- Valve block of a band saw's hydraulics: joins its valves to one pressure line and one tank line.
- Four faces to ISO 4401 NG6 on top, in a row: lift, rapid descent, clamps, relief. Valves are 46 mm wide; their O-rings have a bore of 9.
- Pressure and tank lines connect at both ends. Ports A and B of the first three valves lead out, A to the left and B to the right. All lines are G1/4. At the ends a spanner 42 wide must go on each fitting, beside nuts of up to 24 across flats.
- 11.2 L/min of mineral oil at 35 bar; relief at 45 bar.
- It stands on a 10 mm steel plate that can be tapped.
- With its valves (9 kg, stacked up to 110 high) it is carried in by hand through a window 186 high. Limit: 25 kg.
- Yearly: 300.

Everything is drilled into one block of C45, 70 x 240 x 70 mm, milled square from a sawn piece. At 70 high plus 110 of valves it passes the 186 window with 6 to spare. The block weighs about 9 kg, so the unit stays well under 25.

The faces are 50 apart, which leaves 4 between valves. Two galleries of 11.8 run the full length. Ports P and T both lie on the block's centre line, where straight ways would open into the same gallery. The galleries therefore lie 19 to each side, and slanted ways of 6 lead to them. This also sets the end ports 38 apart, enough for the spanner.

A drill would wander on a slanted start, so each way begins on a spot face of 6.8. Its mouth is 7.4 long, inside the O-ring. Oil flows there at 6.6 m/s (187 cm³/s / 0.283 cm²).

A and B go down 22 and out to the sides. Two sunk M8 screws hold the block.

The model, in CadQuery:

```python
"""Manifold. Four NG6 stations on a pressure and a tank gallery; A and B of three stations lead out at the sides."""

import cadquery as cq

G14 = 13.16
CLEAR = {4: 4.5, 5: 5.5, 6: 6.6, 8: 9, 10: 11, 12: 13.5, 16: 17.5, 20: 21}
CAP_HEAD = {4: (7, 3), 5: (8.5, 4), 6: (10, 5), 8: (13, 6), 10: (16, 8), 12: (18, 10), 16: (24, 14)}  # head, key
MANIFOLD_W = 70
MANIFOLD_L = 240
MANIFOLD_H = 70
STATIONS = (-75, -25, 25, 75)  # lift, rapid descent, clamps, relief
NG6_SCREWS = [(x - 21.5, 15.5 - y) for x, y in ((0, 0), (40.5, -0.75), (40.5, 31.75), (0, 31))]  # ISO 4401 NG6
NG6_PORTS = {k: (x - 21.5, 15.5 - y) for k, (x, y) in {"P": (21.5, 25.9), "T": (21.5, 5.1), "A": (12.7, 15.5), "B": (30.2, 15.5)}.items()}
NG6_PIN = (33 - 21.5, 15.5 - 31.75)
GALLERIES, GALLERY_D, SERVICE_Z = {"P": (-19, 26), "T": (19, 26)}, 11.8, 52  # a spanner 42 wide goes on each end port's nut
DRILLING_D, DRILLING_SEAT = 6, (6.8, 2)  # the slanted ways to the galleries, and their spot faces, within the 7.5 of an NG6 port
MANIFOLD_HOLES = [(0, -110), (0, 110)]


def on_stations(points, stations=STATIONS):
    """The given points of the NG6 pattern, at every station."""
    return [(x, y + station) for station in stations for x, y in points]


def gallery_drillings():
    """From the P and the T port of each station to its gallery: the mouth, and the way to the gallery's axis."""
    return [
        (cq.Vector(x, y, MANIFOLD_H), cq.Vector(gallery_x, 0, gallery_z - MANIFOLD_H))
        for port, (gallery_x, gallery_z) in GALLERIES.items()
        for x, y in on_stations([NG6_PORTS[port]])
    ]


# Clearance holes that sink a cap screw's head level with the face, then the stations' screws and pins
body = (
    cq.Workplane("XY")
    .box(MANIFOLD_W, MANIFOLD_L, MANIFOLD_H, centered=(True, True, False))
    .faces(">Z")
    .workplane(origin=(0, 0, MANIFOLD_H))
    .pushPoints(MANIFOLD_HOLES)
    .cboreHole(CLEAR[8], CAP_HEAD[8][0] + 2, 8)
    .pushPoints(on_stations(NG6_SCREWS))
    .hole(5, 12)
    .pushPoints(on_stations([NG6_PIN]))
    .hole(4, 5)
)

# Galleries
body = body.cut(
    cq.Workplane("XZ", origin=(0, MANIFOLD_L / 2, 0))
    .pushPoints(list(GALLERIES.values()))
    .circle(GALLERY_D / 2)
    .extrude(MANIFOLD_L)
)
for mouth, down in gallery_drillings():
    plane = cq.Plane(origin=mouth, xDir=(0, 1, 0), normal=down)
    seat_d, seat_depth = DRILLING_SEAT
    body = body.cut(cq.Workplane(plane).circle(seat_d / 2).extrude(seat_depth, both=True))
    body = body.cut(cq.Workplane(plane).circle(DRILLING_D / 2).extrude(down.Length))

# A and B, out at the sides
services = [(y, SERVICE_Z) for y in STATIONS[:3]]
for port, side in (("A", -1), ("B", 1)):
    down = (
        cq.Workplane("XY", origin=(0, 0, MANIFOLD_H))
        .pushPoints(on_stations([NG6_PORTS[port]], STATIONS[:3]))
        .circle(7 / 2)
        .extrude(-(MANIFOLD_H - SERVICE_Z + 4))
    )
    out = (
        cq.Workplane("YZ", origin=(NG6_PORTS[port][0], 0, 0))
        .pushPoints(services)
        .circle(6 / 2)
        .extrude(side * MANIFOLD_W / 2)
    )
    body = body.cut(down).cut(out)

# Threaded ports at the ends and the sides
for side in (-1, 1):
    end_ports = (
        cq.Workplane("XZ", origin=(0, side * MANIFOLD_L / 2, 0))
        .pushPoints(list(GALLERIES.values()))
        .circle(G14 / 2)
        .extrude(side * 15)
    )
    side_ports = (
        cq.Workplane("YZ", origin=(side * MANIFOLD_W / 2, 0, 0))
        .pushPoints(services)
        .circle(G14 / 2)
        .extrude(-side * 15)
    )
    body = body.cut(end_ports).cut(side_ports)

result = body
```
